When a dealer swaps the gripper on our palletizing robot, it must come back to the same centre. The robot's steel tool flange has an 80 mm H7 recess, 8 mm deep. The gripper's aluminium plate has an 80 mm recess facing it, 6 mm deep; the two faces meet flat. Six M10 screws and a dowel pass on the load and the torque, so this part only has to centre, and to keep about 40 kg from slipping sideways while the screws go in. It must stay with the gripper when that comes off, and leave the middle open over at least 53 mm, because the ends of two M6 screws stand 1 mm out of the floor of the plate's recess there. 120 a year.

One ring, two fits. The half in the gripper's plate is 80.07 mm across, a press fit in the aluminium, so it stays there. The half in the tool flange is 79.97 mm and slides. The step between them lies just below the joint, so the tight part can't reach the flange.

It is 12 mm high: 6 mm fill the plate's recess and 6 mm stand out. The flange's recess is 8 mm deep, so 2 mm remain beyond the ring and the faces always close. Chamfers of 0.8 mm at both ends help it start by hand.

C45 resists the knocks that a gripper gets on a workshop floor better than aluminium would. It is turned and parted off from tube, with a 64 mm bore.

The part in OpenSCAD (millimetres):

```openscad
// Centring ring.

$fn = 360;

LEAD_IN = 0.8;
PLAY = 0.03;
FLANGE_RECESS = 80;
CENTRING = [-6, 6];

low = CENTRING[0];
high = CENTRING[1];
tight = FLANGE_RECESS / 2 + 0.035;
slip = (FLANGE_RECESS - PLAY) / 2;

// pressed into the gripper's plate, s6; it slides into the tool flange
module spigot() {
    rotate_extrude()
        polygon([
            [32, low],
            [tight - LEAD_IN, low],
            [tight, low + LEAD_IN],
            [tight, -0.5],
            [slip, 0],
            [slip, high - LEAD_IN],
            [slip - LEAD_IN, high],
            [32, high]
        ]);
}

spigot();
```
